The cap closes the top of a gripper's air cylinder, hangs the gripper on the robot and lets in the grip air.

Zero is the barrel's upper end. The barrel is 29.4 mm square, bored 20, with a mouth of 21 mm tapering over 1.4. The rising piston must stop at −5.5 against a polyurethane washer, 12 x 19 x 1 mm, which the cap keeps in place. The piston's top has a recess of 15 mm, 1.3 deep, and a central screw head, 5.5 mm wide, that rises to −3.9. An O-ring, 17.5 x 1.5 mm, seals the cap in the bore.

On top comes a central G1/8 stud, in front a G1/8 air fitting, both 6 mm long. Bracket screws, M4 in pairs 12 mm apart, enter left and right by 3.5 mm at +5.5. Four M3 x 60 screws on a 22 mm square pass through to threads that begin at −40.

Air at 6 bar lifts with 188 N; the load pulls with 160 N. The piston should move at about 250 mm/s. Room: 34 mm square, up to +25. Yearly need: 1,500.

Threads on four faces make this a milled block, from square bar in 6061, with the spigot turned. It is anodised.

The spigot is 4.5 mm long, so the 1 mm washer puts the stop at −5.5. The washer is stretched over a 13.2 mm button into a 12 mm groove. The button is hollow, 8 mm wide, so the screw head can enter.

Two G1/8 holes must share a 15.2 mm height. The top one is blind, 9.4 mm deep. The front port is 8.9 mm deep and ends 1.24 mm short of the top thread. A 1.5 mm drilling from low in the port's floor runs under the top hole to the axis. From there a 0.8 mm throttle leads down into the hollow. It passes about 80 cm³/s, which moves a 20 mm piston at 250 mm/s.

Counterbores 3.4 mm deep sink the M3 heads and leave 8.2 mm of screw for the threads below.

The model, in CadQuery:

```python
"""Cap, upright. Heights count from the gripper's lower end: the barrel's upper end, the brief's zero, is at Z_CAP = 84.2."""

from math import radians, tan
import cadquery as cq

RING_H = 10.7
FLANGE_H = 9.5
NECK_H = 6
BLOCK_H = 18
BARREL_H = 40
CAP_H = 15.2
Z_FLANGE = RING_H
Z_NECK = Z_FLANGE + FLANGE_H
Z_BLOCK = Z_NECK + NECK_H
Z_BARREL = Z_BLOCK + BLOCK_H
Z_CAP = Z_BARREL + BARREL_H
Z_TOP = Z_CAP + CAP_H
SIDE = 30
CORNER = 2
EDGE = 0.15  # edge break
DRILL_ANGLE = 118
G18_D = 9.728
G18_DRILL = 8.8
G18_SINK = 10.1
Z_GRIP = 91.9
GRIP_THREAD = 7.5  # to the tap's tip; its lead lies past the fitting's stud
GRIP_DEPTH = 8.9  # room under the tap's tip
MOUNT_THREAD = 8  # to the tap's tip; over 6 mm of it is full thread
MOUNT_DEPTH = 9.4
PASSAGE_D = 1.5
PASSAGE_DROP = 3.5  # under the grip port's axis
PASSAGE_PAST = 0.5  # the cross drilling runs past the body's axis
THROTTLE_D = 0.8  # one in each air way; together they set the piston's speed and soften its landing
M4_D = 4
M4_DRILL = 3.3
M4_SINK = 4.2
M4_SPACING = 12
M4_THREAD = 5
M4_DEPTH = 6.1
Z_LOWER_ROW = 15.7
ROW_SPACING = 74
Z_UPPER_ROW = Z_LOWER_ROW + ROW_SPACING
TIE_SPACING = 22
TIE_HOLE = 3.4
TIE_CBORE_D = 6
TIE_CBORE_H = 3.4
BORE = 20  # H9
FIT = 0.08  # before coating, h8 in H8 or H9; 0.035 to 0.13 is left after it
SPIGOT_D = BORE - FIT
SPIGOT_H = 4.5  # the cap's
SPIGOT_LEAD = 0.3
GROOVE_W = 2
GROOVE_DEPTH = 1.15  # from the bore that the ring seals on
GROOVE_LAND = 1.5  # keeps the ring off the barrel's lead-in
DAMPER_ID = 12
DAMPER_T = 1
BUTTON_D, BUTTON_H, BUTTON_PLAY = 13.2, 0.9, 0.1  # on the cap; the upper damper is stretched over it
HOLLOW_D, HOLLOW_H = 8, 6  # in the button, for the screw head on the piston
FRONT = (0, -1, 0)
RIGHT = (1, 0, 0)
LEFT = (-1, 0, 0)


def point_length(d):
    """Length of a twist drill's point."""
    return d / 2 / tan(radians(DRILL_ANGLE / 2))


def side_face(normal, z):
    """A side of the square body at height z: x runs across it, and z points out."""
    out = cq.Vector(*normal)
    return cq.Plane(out * (SIDE / 2) + cq.Vector(0, 0, z), cq.Vector(0, 0, 1).cross(out), out)


def row_places(normals, z):
    """The mouths of the M4 pairs on these sides."""
    return [side_face(n, z).location * cq.Location(cq.Vector(s * M4_SPACING / 2, 0, 0)) for n in normals for s in (-1, 1)]


def turned(outline):
    """A solid of revolution about z, from (radius, z) corners."""
    return cq.Workplane("XZ").polyline(outline).close().revolve(360, (0, 0), (0, 1))


def tapped_hole(d, thread, drill, depth, sink, flat=False):
    """What countersink, drill and tap take out below z = 0."""
    tip = 0 if flat else point_length(drill)
    return turned([(0, 0), (sink / 2, 0), (d / 2, (d - sink) / 2), (d / 2, -thread), (drill / 2, -thread), (drill / 2, -depth), (0, -depth - tip)])


def drilled_hole(d, depth):
    return turned([(0, 0), (d / 2, 0), (d / 2, -depth), (0, -depth - point_length(d))])


def groove(root_d, z, width):
    """A ring groove of that width, centred on z."""
    return turned([(root_d / 2, z - width / 2), (SIDE / 2, z - width / 2), (SIDE / 2, z + width / 2), (root_d / 2, z + width / 2)])


spigot, under, passage = SPIGOT_D / 2, Z_CAP - SPIGOT_H, Z_GRIP - PASSAGE_DROP
button, shank = BUTTON_D / 2, DAMPER_T + BUTTON_PLAY
end = under - shank - BUTTON_H
cap = (
    cq.Workplane("XY", origin=(0, 0, Z_CAP))
    .rect(SIDE, SIDE)
    .extrude(CAP_H)
    .edges("|Z")
    .chamfer(CORNER)
    .faces(">Z")
    .edges()
    .chamfer(EDGE)
)

# spigot with its O-ring groove, and the hollow button that keeps the upper damper
cap = (
    cap.union(turned([(0, Z_CAP), (spigot, Z_CAP), (spigot, under + SPIGOT_LEAD), (spigot - SPIGOT_LEAD, under), (button, under),
                      (button, end + SPIGOT_LEAD), (button - SPIGOT_LEAD, end), (HOLLOW_D / 2, end), (HOLLOW_D / 2, end + HOLLOW_H), (0, end + HOLLOW_H)]))
    .cut(groove(BORE - 2 * GROOVE_DEPTH, Z_CAP - GROOVE_LAND - GROOVE_W / 2, GROOVE_W))
    .cut(groove(DAMPER_ID, under - shank / 2, shank))
)

# grip port, G1/8
grip_port = tapped_hole(G18_D, GRIP_THREAD, G18_DRILL, GRIP_DEPTH, G18_SINK, flat=True)
cap = cap.cut(grip_port.val().moved(side_face(FRONT, Z_GRIP).location))

# a cross drilling and a throttle lead from its floor to the piston
cross_drilling = drilled_hole(PASSAGE_D, SIDE / 2 + PASSAGE_PAST)
cap = cap.cut(cross_drilling.val().moved(side_face(FRONT, passage).location))
throttle = drilled_hole(THROTTLE_D, passage - under)
cap = cap.cut(throttle.rotate((0, 0, 0), (1, 0, 0), 180).translate((0, 0, under)))

# M4 pairs
m4_hole = tapped_hole(M4_D, M4_THREAD, M4_DRILL, M4_DEPTH, M4_SINK)
for place in row_places((RIGHT, LEFT), Z_UPPER_ROW):
    cap = cap.cut(m4_hole.val().moved(place))

# blind top mount, G1/8, and counterbores for the tie screws
top_mount = tapped_hole(G18_D, MOUNT_THREAD, G18_DRILL, MOUNT_DEPTH, G18_SINK, flat=True)
cap = (
    cap.cut(top_mount.translate((0, 0, Z_TOP)))
    .faces(">Z")
    .workplane(origin=(0, 0, Z_TOP))
    .rect(TIE_SPACING, TIE_SPACING, forConstruction=True)
    .vertices()
    .cboreHole(TIE_HOLE, TIE_CBORE_D, TIE_CBORE_H, CAP_H)
)

result = cap
```
